Cross beam of a dispensing bridge. Datum: rail seats, mid-span; x right, y up, z forward, mm.
- Uprights 454 apart: M6 bolts at y ±41, z −34/−64; 5 mm dowels at y ±41, z −76.
- Rails: 12 wide, 420 long, 56 apart, M3 every 25; one needs a locating edge.
- Carriage: within y ±44 up to z 19, wider beyond.
- Motor behind at x 195: 56.4 square, 56 long, pilot 38.1, M4 on a 47.14 square.
- Tensioner at z −13, x −204: M3 at y ±15, and an 11.5 mm hole under the tip of its idler's axle.
- Home switch: M3 at x 222, y −23.5/−30.5; lead at (215, −38.5).
- On top: cable chain, M3 at x −155, z −65/−77, and M4 at x −145, z −71; 25 mm cable way at x −193, z −64.
- Rear lid: M4 at x 0/±172, y ±41.
- Load: 75 N, up to 143 in front. 500 a year.

One 6063 extrusion combines the rail bed with the housing for motor and cables. It is sawn to 454 mm, and both rail seats are then milled in one clamping, with a 1.5 mm shoulder left to locate one rail.

Flanges 6 mm thick run back from the bed to z −82. They enclose the motor and leave 8 mm between its rear and the lid. Thick bosses along the flanges hold the M6 threads, 15 mm deep, the dowels and the lid's screws. They stand 68 mm apart, so the 56.4 mm motor fits between them.

In front, 3 mm walls rise to z 18 beside the carriage, 1 mm clear of it, and shield the rails.

The flanges put the metal far from the middle. With about 3.5 million mm⁴, 75 N at mid-span bends the beam by less than 0.001 mm. The load's lever also twists the beam, which moves the load by more than that and is to be measured.

CAD program (CadQuery, mm):

```python
"""Beam."""

import cadquery as cq

PITCH = {3: 0.5, 4: 0.7, 5: 0.8, 6: 1.0, 8: 1.25}
DOWEL_D = 5
DOWEL_L = 16
DOWEL_PILOT = 4.9
DOWEL_HALF = DOWEL_L / 2
BASE_W = 454
HARNESS_D = 25
HOME_LEAD_D = 6.8
HALF = BASE_W / 2
BEAM_DOWEL_Y = 100
BEAM_BOSSES, BEAM_BOSS, BEAM_FLANGE, BEAM_BACK = (58, 88), 14, 6, 106
BEAM_HOLE_AT, BEAM_LID_SCREWS = (-193, 88), (-172, 0, 172)
BED_BACK, BED_FLOOR, RIDGE_IN, SHOULDER = -18, -13, 20, 1.5
BED_W, BED_WALL, BED_RIM = 96, 3, 18
RAIL_W = 12
RAIL_PITCH = 25
GAUGE = 56
COVER_SEAT = 24
MOTOR_HOLES = 47.14
MOTOR_PILOT = 38.1
AXLE_WAY = 11.5
TENSIONER_SCREWS = 30
SENSOR_Y, SENSOR_L, SENSOR_HOLE, SENSOR_SPAN, SENSOR_LEAD_Y = -27, 6, 10, 7, -38.5
X_AXIS = dict(rail=420, motor=195, idler=-204, gauge=GAUGE)
CHAIN_Y = 95
CHAIN_FIXED = -160
CHAIN_SCREWS = [(5, -6), (5, 6)]
CHAIN_TIE = 15
DOWN = (0, 0, -1)


def corners(wide, deep, x=0, y=0):
    return [(x + i * wide / 2, y + k * deep / 2) for i in (-1, 1) for k in (-1, 1)]


def drill(part, face, spots, d, deep):
    return part.copyWorkplane(face).pushPoints(spots).hole(d, deep)


def tap(part, face, spots, d, deep):
    """A blind thread, with its core hole three pitches deeper."""
    part = drill(part, face, spots, d, deep)
    return drill(part, face, spots, round(d - PITCH[d], 1), deep + 3 * PITCH[d])


def dowel_seat(part, face, spots, proud):
    """A dowel is pressed in down to the end of the reamed hole."""
    part = drill(part, face, spots, DOWEL_D, DOWEL_L - proud)
    return drill(part, face, spots, DOWEL_PILOT, DOWEL_L - proud + 1)


def rail_holes(axis):
    count = round(axis["rail"] / RAIL_PITCH)
    return [((i - (count - 1) / 2) * RAIL_PITCH, k * axis["gauge"] / 2) for k in (-1, 1) for i in range(count)]


def sensor_spot(axis):
    """Where the home switch begins, 2 beyond the rail's end."""
    return axis["rail"] / 2 + 2


def sensor_screws(axis):
    return [(sensor_spot(axis) + SENSOR_HOLE, SENSOR_Y + k * SENSOR_SPAN / 2) for k in (-1, 1)]


def lead_spot(axis):
    return sensor_spot(axis) + SENSOR_L / 2, SENSOR_LEAD_Y


def tensioner_spots(axis):
    return [(axis["idler"], k * TENSIONER_SCREWS / 2) for k in (-1, 1)]


def machine_bed(part, axis):
    """The holes for rails, motor, tensioner and home switch."""
    seat = cq.Workplane("XY")
    floor = cq.Workplane("XY", origin=(0, 0, BED_FLOOR))
    back = cq.Workplane(cq.Plane((0, 0, BED_BACK), (1, 0, 0), DOWN))
    through = BED_FLOOR - BED_BACK
    part = tap(part, seat, rail_holes(axis), 3, 7.5)
    part = tap(part, seat, sensor_screws(axis), 3, 5)
    part = drill(part, floor, tensioner_spots(axis), 3, through)
    part = drill(part, floor, [(axis["motor"], 0)], MOTOR_PILOT + 0.1, through)
    part = drill(part, floor, [(axis["idler"], 0)], AXLE_WAY, through)  # room under the tip of the idler's axle
    part = drill(part, floor, [lead_spot(axis)], HOME_LEAD_D, through)
    return tap(part, back, corners(MOTOR_HOLES, MOTOR_HOLES, axis["motor"]), 4, 8.5)


BEAM_BOLTS = [(k * (BED_W - BEAM_BOSS) / 2, COVER_SEAT - y) for k in (-1, 1) for y in BEAM_BOSSES]
BEAM_DOWELS = [(k * (BED_W - BEAM_BOSS) / 2, COVER_SEAT - BEAM_DOWEL_Y) for k in (-1, 1)]
BEAM_LID_SPOTS = [(x, k * (BED_W - BEAM_BOSS) / 2) for x in BEAM_LID_SCREWS for k in (-1, 1)]


def beam_section():
    """Floor, two rail ridges, one with a shoulder, two walls, and two flanges with bosses. The section's x is the beam's y, and its y is the beam's z."""
    side = BED_W / 2
    wall = side - BED_WALL
    flange = side - BEAM_FLANGE
    boss = side - BEAM_BOSS
    edge = GAUGE / 2 + RAIL_W / 2
    foot = COVER_SEAT - BEAM_BACK
    upper, lower = [COVER_SEAT - y for y in BEAM_BOSSES]
    bed = [
        (-side, BED_RIM),
        (-wall, BED_RIM),
        (-wall, BED_FLOOR),
        (-edge, BED_FLOOR),
        (-edge, 0),
        (-RIDGE_IN, 0),
        (-RIDGE_IN, BED_FLOOR),
        (RIDGE_IN, BED_FLOOR),
        (RIDGE_IN, 0),
        (edge, 0),
        (edge, SHOULDER),
        (edge + SHOULDER, SHOULDER),
        (edge + SHOULDER, BED_FLOOR),
        (wall, BED_FLOOR),
        (wall, BED_RIM),
        (side, BED_RIM),
    ]
    leg = [
        (side, foot),
        (boss, foot),
        (boss, lower + BEAM_BOSS / 2),
        (flange, lower + BEAM_BOSS / 2),
        (flange, upper - BEAM_BOSS / 2),
        (boss, upper - BEAM_BOSS / 2),
        (boss, upper + BEAM_BOSS / 2),
        (flange, upper + BEAM_BOSS / 2),
        (flange, BED_BACK),
    ]
    return bed + leg + [(-y, z) for y, z in reversed(leg)]


beam = cq.Workplane("YZ").polyline(beam_section()).close().extrude(HALF, both=True)
beam = machine_bed(beam, X_AXIS)

for k in (-1, 1):
    end = cq.Workplane(cq.Plane((k * HALF, 0, 0), (0, k, 0), (k, 0, 0)))
    beam = tap(beam, end, BEAM_BOLTS, 6, 15)
    beam = dowel_seat(beam, end, BEAM_DOWELS, DOWEL_HALF)

lid_face = cq.Workplane(cq.Plane((0, 0, COVER_SEAT - BEAM_BACK), (1, 0, 0), DOWN))
beam = tap(beam, lid_face, BEAM_LID_SPOTS, 4, 8)

# on the back face, points are (z, x)
back_face = cq.Workplane("ZX", origin=(0, BED_W / 2, 0))
beam = drill(beam, back_face, [(COVER_SEAT - BEAM_HOLE_AT[1], BEAM_HOLE_AT[0])], HARNESS_D, BEAM_BOSS)
beam = tap(beam, back_face, [(COVER_SEAT - CHAIN_Y + y, CHAIN_FIXED + x) for x, y in CHAIN_SCREWS], 3, 7)
beam = tap(beam, back_face, [(COVER_SEAT - CHAIN_Y, CHAIN_FIXED + CHAIN_TIE)], 4, 8)

result = beam
```
